- Lifting handle at one end of a charcoal grill, used cold, one in each hand, to move or empty it.
- Datum: swivel axis, level along the end wall, 2 mm outside its face; y from the middle.
- Held by two saddles on the wall, 10 mm wide, centred at y = ±34.5, with room for a 4 mm round.
- The wall's top is folded outward 16 mm above the axis, and reaches 10 mm out from it.
- Lift: 37 N upward at the grip.
- In use it stands out about level, with room for four fingers, and must stop there under load.
- For packing it is pushed down flat against the wall, as the closed grill leaves only 17 mm between its sides. It should stay where it is put.
- Outdoors. 40,000 a year.

One bent wire can be grip, axle and stop together. It is 4 mm 301 spring stainless, shaped on a wire bender with a single bend radius of 8 mm.

The grip stands 54 mm from the axle and rises 10°. That leaves about 41 mm between it and the wall's folded top, and 86 mm between the arms. The axle runs through both saddles. Inside them the wire's ends turn up as tails, 13 mm long at y = ±21. They bear on the wall just under its fold, where it is stiffest, and stop the handle when it is lifted.

Each arm carries half the load: 18.5 N × 53 mm / 6.3 mm³ = 156 MPa at its root. The tails see about the same, with roughly 75 N on each tip. Spring wire takes this easily.

The grip's corners are overbent by 2°, so the arms press on the saddles' edges and friction holds the handle up or down.

The part in CadQuery (millimetres):

```python
"""End handle. All corners are drawn square; the 2° overbend of the grip's two corners is not drawn, and is added in bending."""

import math

import cadquery as cq

HANDLE_D = 4
HANDLE_R = 8
HANDLE_REACH, HANDLE_HALF, HANDLE_RISE = 54, 45, 10
TAIL_Y, TAIL_LENGTH = 21, 13  # stop tails, which bear on the end wall when the grill is lifted
GRIP = (
    -HANDLE_REACH * math.cos(math.radians(HANDLE_RISE)),
    HANDLE_HALF,
    HANDLE_REACH * math.sin(math.radians(HANDLE_RISE)),
)
HANDLE_SIDE = [(0, TAIL_Y, TAIL_LENGTH), (0, TAIL_Y, 0), (0, HANDLE_HALF, 0), GRIP]
HANDLE_PATH = HANDLE_SIDE + [(x, -y, z) for x, y, z in reversed(HANDLE_SIDE)]


def rounded_path(path, radius):
    """Polyline whose corners, all square, are rounded to the radius."""
    points = [cq.Vector(*p) for p in path]
    edges = []
    start = points[0]
    for before, corner, after in zip(points, points[1:], points[2:]):
        back = (before - corner).normalized() * radius
        ahead = (after - corner).normalized() * radius
        middle = corner + (back + ahead) * (1 - math.sqrt(0.5))
        edges.append(cq.Edge.makeLine(start, corner + back))
        edges.append(cq.Edge.makeThreePointArc(corner + back, middle, corner + ahead))
        start = corner + ahead
    edges.append(cq.Edge.makeLine(start, points[-1]))
    return cq.Wire.assembleEdges(edges)


result = (
    cq.Workplane(cq.Plane(HANDLE_PATH[0], (1, 0, 0), (0, 0, -1)))
    .circle(HANDLE_D / 2)
    .sweep(rounded_path(HANDLE_PATH, HANDLE_R), transition="transformed")
)
```
